Driving a gripper's wedge through 30 mm, this part works in a 198 mm air cylinder at up to 6.5 bar, helped upward by springs of 6.2 to 10.1 kN. The end face of the 45 mm rod it carries is the datum: at the top of the stroke the cylinder roof is 18 mm above it, with a 55 mm boss round the rod hanging down to 6 mm; at the bottom a shoulder round a 191 mm cup comes level with it, and the cup's floor lies 38 mm below. Six nested spring pairs, 59 mm outside and 34.5 mm inside, end 12 mm above the datum at 62.5 mm radius, 60° apart and the nearest 30° to either side of the rod's dowel hole; the rod has an M16 thread and a 4 mm dowel hole at 17 mm radius, can be fitted in three positions 120° apart, one of them with that hole in line with the switches, and magnetic switches outside the wall at one angle must sense the stroke; 150 a year.

7075-T6 keeps the moving mass low and bears the thin walls that the springs leave. The part is turned from both sides, then drilled and milled.

Pockets 60.5 mm wide and 30 mm deep let the springs stand inside the piston. They leave 5 mm of roof and 2 mm between neighbours. Above the skirt, 189 mm across to enter the cup, the 197.4 mm rim carries grooves for an X-ring and a guide band, which keeps metal off the bore. The rim's underside is the lower stop.

At the top a ring 1 mm high meets the roof, so air can still spread over the piston. It takes 20.0 kN of air and 6.2 kN of springs on 1,300 mm², or 20 MPa. A 56 mm well clears the boss.

An M16 screw and a pressed dowel hold the rod, with an O-ring groove under its end. Three magnet seats 120° apart put one magnet at the switches in any of the rod's positions.

The model, in FreeCAD:

```python
"""Piston. Heights are from its underside; the rod's end face, the brief's datum, is at z = 18."""

from math import radians, tan

import FreeCAD as App
import Part
from FreeCAD import Vector

SWITCH_ANGLE = 45  # magnetic switches
MAGNET_ANGLES = tuple(SWITCH_ANGLE + 120 * k for k in range(3))  # one faces the switches whichever way the rod goes in
EDGE, MOUTH = 0.5, 0.3  # broken edges, and chamfers of holes
REAM_STOCK, REAM_ROOM = 0.2, 1.5  # dowel holes are drilled so much smaller and deeper
PRESS = 0.02  # and reamed so much under size where an m6 pin is pressed in
POINT_ANGLE = 140  # of the drills
CLEAR = {3: 3.4, 4: 4.5, 8: 9, 12: 13, 16: 17.5}  # clearance holes
BORE_D = 198
SEAL_GROOVE_W = 4.2
ROD_D = 45
BOSS_D, BOSS_H = 55, 12  # the rod's bearing, 17.5 long, hangs into the bore, where a jaw's thrust crosses the axis; the seal above it keeps dirt out
KEY_R = 17
KEY_D = 4
KEY_L = 12
PISTON_D, PISTON_H, SKIRT_D, SKIRT_H, STOP_D, STOP_H = 197.4, 36, 189, 18, 70, 1
WELL_D, WELL_Z = BOSS_D + 1, PISTON_H - BOSS_H - 1  # room for the rod's bearing
SEAT_Z, SCREW_SEAT_D, SCREW_SEAT_Z = 18, 26, 3
SEAL_GROOVE_D, SEAL_GROOVE_Z = 191.8, 28.2  # for X-ring AS568-264
BAND_T = 2.5
BAND_GROOVE_W = 5.8
BAND_Z = 20.5
BAND_PLAY = 0.1
BAND_GROOVE_D = BORE_D - 2 * BAND_T - BAND_PLAY
FACE_RING, FACE_CORD, FACE_GROOVE_W, FACE_GROOVE_H = 21, 2, 2.8, 1.5
MAGNET_R = 86.5
MAGNET_SEAT_D = 10.1
MAGNET_SEAT_H = 10.2
INDEX_D, INDEX_DEPTH = 6, 8  # in the underside, in line with the hidden dowel: the fixture turns the piston by it
SPRING_R, SPRING_ANGLES = 62.5, tuple(SWITCH_ANGLE - 30 + 60 * k for k in range(6))
POCKET_D, POCKET_Z, SPIGOT_D, SPIGOT_H = 60.5, 30, 33.5, 4  # the seats let the two shift by 1.25, and they stand 1.95 apart
POCKET_EDGE, SPIGOT_EDGE = 0.7, 1.5  # lead-ins


def upward(r, angles, z):
    """Places on a face that looks up."""
    return [App.Placement(Vector(), App.Rotation(Vector(0, 0, 1), a)) * App.Placement(Vector(r, 0, z), App.Rotation())
            for a in angles]


def downward(r, angles, z):
    """Places on a face that looks down."""
    flip = App.Placement(Vector(), App.Rotation(Vector(1, 0, 0), 180))
    return [place * flip for place in upward(r, angles, z)]


def placed(shape, places):
    """A copy of the shape at each place."""
    return [shape.transformed(place.toMatrix()) for place in places]


def point_length(d):
    return d / 2 / tan(radians(POINT_ANGLE / 2))


def turned(outline):
    """A solid of revolution about z from (radius, height) corners."""
    points = [Vector(r, 0, z) for r, z in outline]
    face = Part.Face(Part.makePolygon(points + points[:1]))
    return face.revolve(Vector(0, 0, 0), Vector(0, 0, 1), 360)


def ring(r, z, w, h):
    """A ring of rectangular section, from its inner radius and its underside."""
    return turned([(r, z), (r + w, z), (r + w, z + h), (r, z + h)])


def hole(*steps, mouth=MOUTH):
    """A hole that runs down from z = 0 in (diameter, depth) steps, with a chamfer at its mouth and a drill's point."""
    outline = [(0, 0), (steps[0][0] / 2 + mouth, 0)]
    top = mouth
    for d, depth in steps:
        outline += [(d / 2, -top), (d / 2, -depth)]
        top = depth
    return turned(outline + [(0, -top - point_length(steps[-1][0]))])


def reamed(d, depth, tight=0):
    """A blind dowel hole."""
    return hole((d - tight, depth), (d - REAM_STOCK, depth + REAM_ROOM))


def spring_seat(depth, spigot):
    """A pocket that runs down from z = 0 for the outer spring, round a spigot for the inner one."""
    pocket, post = POCKET_D / 2, SPIGOT_D / 2
    return turned([(pocket + POCKET_EDGE, 0), (pocket, -POCKET_EDGE), (pocket, -depth), (post, -depth),
                   (post, spigot - depth - SPIGOT_EDGE), (post - SPIGOT_EDGE, spigot - depth), (0, spigot - depth), (0, 0)])


rim, top = PISTON_D / 2, PISTON_H - STOP_H
piston = turned([
    (CLEAR[16] / 2, SCREW_SEAT_Z), (SCREW_SEAT_D / 2, SCREW_SEAT_Z), (SCREW_SEAT_D / 2, 0), (SKIRT_D / 2 - EDGE, 0), (SKIRT_D / 2, EDGE),
    (SKIRT_D / 2, SKIRT_H), (rim - EDGE, SKIRT_H), (rim, SKIRT_H + EDGE), (rim, top - EDGE), (rim - EDGE, top), (STOP_D / 2, top),
    (STOP_D / 2, PISTON_H), (WELL_D / 2 + EDGE, PISTON_H), (WELL_D / 2, PISTON_H - EDGE), (WELL_D / 2, WELL_Z), (ROD_D / 2 + EDGE, WELL_Z),
    (ROD_D / 2, WELL_Z - EDGE), (ROD_D / 2, SEAT_Z), (CLEAR[16] / 2, SEAT_Z)])

for d, z, w in ((SEAL_GROOVE_D, SEAL_GROOVE_Z, SEAL_GROOVE_W), (BAND_GROOVE_D, BAND_Z, BAND_GROOVE_W)):
    piston = piston.cut(ring(d / 2, z, 10, w))
piston = piston.cut(ring((FACE_RING + FACE_CORD - FACE_GROOVE_W) / 2, SEAT_Z - FACE_GROOVE_H, FACE_GROOVE_W, 2 * FACE_GROOVE_H))

magnet_seat = Part.makeCylinder(MAGNET_SEAT_D / 2, MAGNET_SEAT_H, Vector(0, 0, -MAGNET_SEAT_H))
cutters = placed(spring_seat(POCKET_Z, SPIGOT_H), downward(SPRING_R, SPRING_ANGLES, 0))
cutters += placed(hole((INDEX_D, INDEX_DEPTH)), downward(MAGNET_R, [SWITCH_ANGLE], 0))
cutters += placed(reamed(KEY_D, KEY_L / 2, PRESS), upward(KEY_R, [SWITCH_ANGLE], SEAT_Z))
cutters += placed(magnet_seat, upward(MAGNET_R, MAGNET_ANGLES, top))
for cutter in cutters:
    piston = piston.cut(cutter)

result = piston
Part.show(result)
```
